Two upright posts form one leg of a roller table, and a tie near the bottom must keep them square when someone pushes 125 N across the leg at a height of 980 mm. The posts are 70 mm tubes with a 1.5 mm wall and axes 325 mm apart; facing each other, 52 mm above their lower rims, are windows 41 mm wide and 80.7 mm high with 3.5 mm corner radii. A 20 mm threaded rod moves up and down on each post's axis and must stay free. Floors are wet with coolant at times, and 2,000 ties are needed each year.

The tie has to resist bending in the upright plane through both posts. I use 80 x 40 x 1.5 mm S235 tube on edge, which is about three times as stiff that way as lying flat, and it fits the windows with 1 mm of play in width and 0.7 mm in height.

Its length is 280 mm. Each end then reaches 11 mm past the post's inner surface at the middle and about 4 mm at the tube's side faces, so it rests on the window's sill and can be welded from outside. It still stops 12.5 mm short of the rod.

Both ends are sawn square; the window takes up the post's curve, so no shaped cut is needed. The tube is powder coated together with the welded leg.

CAD program (CadQuery, mm):

```python
"""Crossbar."""

import cadquery as cq

TUBE_H, TUBE_W, TUBE_R = 80, 40, 3
WALL = 1.5  # also of the posts
CROSSBAR_L = 280  # ends inside the posts, clear of the rods

outer = (
    cq.Workplane("YZ")
    .rect(TUBE_W, TUBE_H)
    .extrude(CROSSBAR_L / 2, both=True)
    .edges("|X")
    .fillet(TUBE_R)
)
inner = (
    cq.Workplane("YZ")
    .rect(TUBE_W - 2 * WALL, TUBE_H - 2 * WALL)
    .extrude(CROSSBAR_L / 2, both=True)
    .edges("|X")
    .fillet(TUBE_R - WALL)
)

result = outer.cut(inner)
```
